We need the nut that clamps a pressure cooker's vent tube from inside the lid. It is also the vent's inlet, so food must not be able to block it: a single pea or bean skin must leave the steam free.

Measure downward from the nut's upper face. That face squeezes a silicone washer of 15.4 mm outside diameter. The tube's stud is M10 × 1, with its thread starting 2 mm in and its end 12.9 mm in. Its bore is 4 mm, and the inlet must never be the tighter of the two, even when food covers part of it. There are 60 mm of free height above the pan's brim, and a spanner or socket must reach the nut.

It works in steam at 121 °C and is washed with the lid. Quantity: 100,000 a year.

One hole can be blocked by one pea, so the nut is a closed cap with several. Seven holes of 2.5 mm open into it, six round the sides and one in the end. Together they give 34 mm², against the tube's 12.6 mm². Four can be covered and the other three, at 14.7 mm², still exceed the bore.

The nut is 23 mm long. Its thread is 14.5 mm deep, past the end of the stud, and a 9 mm chamber follows. The side holes are centred 16.5 mm in, so the stud's end stays more than 2 mm clear of them.

Hexagon bar, 16 mm across flats, just covers the washer and gives a spanner its flats. The side holes come out in the middle of those flats, where a drill starts square. Aluminium 6061-T6 turns and taps cleanly and keeps weight off the lid. Tumbling takes the burrs off the outside of the holes. The drill also leaves burrs inside the chamber, where tumbling hardly reaches; after tapping, an abrasive brush through the open end takes those off.

The model, in CadQuery:

```python
"""Vent nut. z from its open face, into the nut; seven inlets, so that food cannot block the vent."""

import math
import cadquery as cq

VENT_THREAD = 10
FINE = 1
CAP_NUT_AF, CAP_NUT_H, CAP_NUT_TAP, CAP_NUT_BORE, INLET_D, INLET_Z = 16, 23, 14.5, 18.5, 2.5, 16.5


def tan(degrees):
    return math.tan(math.radians(degrees))


r, corner, bore = CAP_NUT_AF / 2, CAP_NUT_AF * 0.6, (VENT_THREAD - FINE) / 2
nut = (
    cq.Workplane("XZ")
    .polyline([(VENT_THREAD / 2, 0), (r, 0), (corner, 1), (corner, CAP_NUT_H - 1), (r, CAP_NUT_H), (0, CAP_NUT_H), (0, CAP_NUT_BORE + bore / tan(59)),
               (bore, CAP_NUT_BORE), (bore, CAP_NUT_TAP), (VENT_THREAD / 2, CAP_NUT_TAP)])
    .close()
    .revolve(360, (0, 0, 0), (0, 1, 0))
)
hexagon = cq.Workplane("XY").polygon(6, CAP_NUT_AF / math.cos(math.pi / 6)).extrude(CAP_NUT_H)
nut = nut.intersect(hexagon)
nut = nut.faces(">Z").workplane(origin=(0, 0, 0)).hole(INLET_D)

inlet = cq.Workplane("XZ", origin=(0, 0, INLET_Z)).circle(INLET_D / 2).extrude(CAP_NUT_AF, both=True)
for a in (0, 60, 120):
    nut = nut.cut(inlet.rotate((0, 0, 0), (0, 0, 1), a))

result = nut
```
